- Front of a refrigerated benchtop centrifuge, 600 a year. It carries the controls and lets cooling air in.
- x from the middle, heights from the bench, mm. Vertical to 310, then leaning back 43° to 410. Side panels' inner faces: x ±333.
- Deck: top at 408, front edge 4 behind the slope's upper edge, M4 threads 17 behind it at x −280, −130, −10, 190, 315. Spills must stay outside.
- Controls, about x 137, measured up the slope from its foot: board 12 under the face, held at (±76, 14/80), its 112 wide lower end projecting forward to −40. The display on it is 127 wide and reaches from −14 to 84. Keys, 13 across with 17 flanges: (−90, 35), (90, 53), (90, 20); pressed with 3 N.
- Fascia over them: x 5 to 269, screws at x 52/222, heights 150/262; its air holes cover 249 × 40 about height 186.
- A 4 mm emergency key enters horizontally through the slope at x −94 (35 up) and 299 (97 up). Bought blanking plugs for 10 mm holes sit there and at x −305, −157 and −16 (97 up).
- Base: top at 54. M6 screws from below hold the panel's foot to it by two lugs, welded on inside at x ±250. An M5 earth stud is welded on inside at x 280, height 100.

One sheet with two bends makes wall, slope and top flange. I use 2 mm DC01, laser-cut, bent and powder-coated, which needs no press tool at 600 a year. The two lugs and the earth stud are welded on before the coating; their threads and the stud's contact face are masked and stay bare.

The top flange is 24 mm deep and laps the deck by 20 mm, wide enough to bed it in sealant, which keeps liquid on the deck out of the joint. Five 5 mm holes in it take the deck's screws. The panel is 665 mm wide, 0.5 mm clear of each side.

The lower ends of the control board and its display come out in front of the wall. The main opening therefore runs across the bend, 132 mm wide, which leaves 10 mm on each side of the board but only 2.5 mm on each side of the display. It ends 87 mm up the slope, 3 mm above the display. Key holes are 15 mm: the keys pass, their 17 mm flanges don't.

Air enters by a 252 × 46 mm opening behind the fascia's holes, and by twenty slots beside the fascia. The slots are 4 mm high, too low for a finger. Two of the five 10 mm holes in the slope pass the emergency key. Plugs close all five against spills. The lower edge sags 7 mm in an arc.

CAD program (FreeCAD, mm):

```python
"""Front panel."""

import FreeCAD as App
import Part
from FreeCAD import Vector
from math import radians, tan

HALF_W = 335
FRONT = -310
PANEL = 2
INSIDE = HALF_W - PANEL
SKIRT_Z = 35
CREASE_Z = 310
BROW_Z = 410
LEAN = 43
BROW_Y = FRONT + (BROW_Z - CREASE_Z) * tan(radians(LEAN))
DECK_Z = BROW_Z - PANEL
VENT_ROWS = [168 + 12 * k for k in range(4)]
VENTS = [(-290 + 82 * k, 74) for k in range(4)] + [(302, 42)]  # middle, length
PLUGS = [(-305, 97), (-157, 97), (-16, 97), (299, 97), (-94, 35)]  # x, way up the slope; the last two free the locks
FLANGE = 24
BROW_SCREWS = [(x, -200) for x in (-280, -130, -10, 190, 315)]
FASCIA_X = 137
KEYS = [(-90, 35), (90, 53), (90, 20)]
KEY_D = 13
BOARD_HOLES = [(u, v) for u in (-76, 76) for v in (14, 80)]
FASCIA_BOSSES = [(FASCIA_X + u, z) for u in (-85, 85) for z in (150, 262)]
SLOPE = App.Placement(Vector(FASCIA_X, FRONT, CREASE_Z), App.Rotation(Vector(1, 0, 0), 90 - LEAN))


def block(x, y, z):
    """A box between two values on each axis."""
    return Part.makeBox(*(abs(b - a) for a, b in (x, y, z)), Vector(min(x), min(y), min(z)))


def folded(points, t):
    """The section of a bent sheet from its outside corners, anticlockwise; the inside radius is t."""
    points = [Vector(0, y, z) for y, z in points]
    ways = [(b - a).normalize() for a, b in zip(points, points[1:])]
    lefts = [Vector(1, 0, 0).cross(way) for way in ways]
    sides = []
    ends = []
    for depth in (0, t):
        edges = []
        start = points[0] + lefts[0] * depth
        ends.append(start)
        for corner, way, a, b in zip(points[1:], ways, lefts, lefts[1:]):
            centre = corner - way * (2 * t * tan(a.getAngle(b) / 2)) + a * (2 * t)
            r = 2 * t - depth
            bend = [centre - n * r for n in (a, (a + b).normalize(), b)]
            edges.append(Part.LineSegment(start, bend[0]).toShape())
            edges.append(Part.Arc(*bend).toShape())
            start = bend[2]
        end = points[-1] + lefts[-1] * depth
        edges.append(Part.LineSegment(start, end).toShape())
        ends.append(end)
        sides.append(edges)
    outer, inner = sides
    first = Part.LineSegment(ends[2], ends[0]).toShape()
    last = Part.LineSegment(ends[1], ends[3]).toShape()
    return Part.Face(Part.Wire(outer + [last] + inner[::-1] + [first]))


def slot(x, z, length, width):
    """A slot through the upright front, by its middle and overall size."""
    r = width / 2
    a = length / 2 - r

    def at(u, v):
        return Vector(x + u, FRONT, z + v)

    wire = Part.Wire([
        Part.LineSegment(at(-a, -r), at(a, -r)).toShape(),
        Part.Arc(at(a, -r), at(a + r, 0), at(a, r)).toShape(),
        Part.LineSegment(at(a, r), at(-a, r)).toShape(),
        Part.Arc(at(-a, r), at(-a - r, 0), at(-a, -r)).toShape(),
    ])
    return Part.Face(wire).extrude(Vector(0, PANEL, 0))


def bores(d, places, z0, z1, plane=App.Placement()):
    return [Part.makeCylinder(d / 2, z1 - z0, Vector(x, y, z0)).transformed(plane.toMatrix()) for x, y in places]


half = INSIDE - 0.5
section = folded([(BROW_Y + FLANGE, BROW_Z), (BROW_Y, BROW_Z), (FRONT, CREASE_Z), (FRONT, SKIRT_Z)], PANEL)
section.translate(Vector(-half, 0, 0))
part = section.extrude(Vector(2 * half, 0, 0))

# the lower edge sags in an arc
left, right = Vector(-half, FRONT, 51), Vector(half, FRONT, 51)
sag = Part.Wire([
    Part.Arc(left, Vector(0, FRONT, 44), right).toShape(),
    Part.LineSegment(right, Vector(half, FRONT, 0)).toShape(),
    Part.LineSegment(Vector(half, FRONT, 0), Vector(-half, FRONT, 0)).toShape(),
    Part.LineSegment(Vector(-half, FRONT, 0), left).toShape(),
])
part = part.cut(Part.Face(sag).extrude(Vector(0, PANEL, 0)))

openings = [slot(x, z, length, 4) for x, length in VENTS for z in VENT_ROWS]
# air behind the fascia's dots
middle = sum(VENT_ROWS) / 4
air = block((FASCIA_X - 126, FASCIA_X + 126), (FRONT, FRONT + PANEL), (middle - 23, middle + 23))
openings.append(air.makeFillet(3, [e for e in air.Edges if e.Length < PANEL + 1]))
openings += [Part.makeCylinder(2.1, PANEL, Vector(x, FRONT, z), Vector(0, 1, 0)) for x, z in FASCIA_BOSSES]
part = part.cut(openings)

part = part.cut(block((FASCIA_X - 66, FASCIA_X + 66), (FRONT, FRONT + 5), (252, CREASE_Z)))
window = block((-66, 66), (-1, 87), (-2 * PANEL, 0))
part = part.cut(window.transformed(SLOPE.toMatrix()))
holes = []
for d, places in ((10, [(x - FASCIA_X, v) for x, v in PLUGS]), (KEY_D + 2, KEYS), (4.2, BOARD_HOLES)):
    holes += bores(d, places, -2 * PANEL, 0, SLOPE)
holes += bores(5, BROW_SCREWS, DECK_Z, BROW_Z)
part = part.cut(holes)

result = part.removeSplitter()
Part.show(result)
```
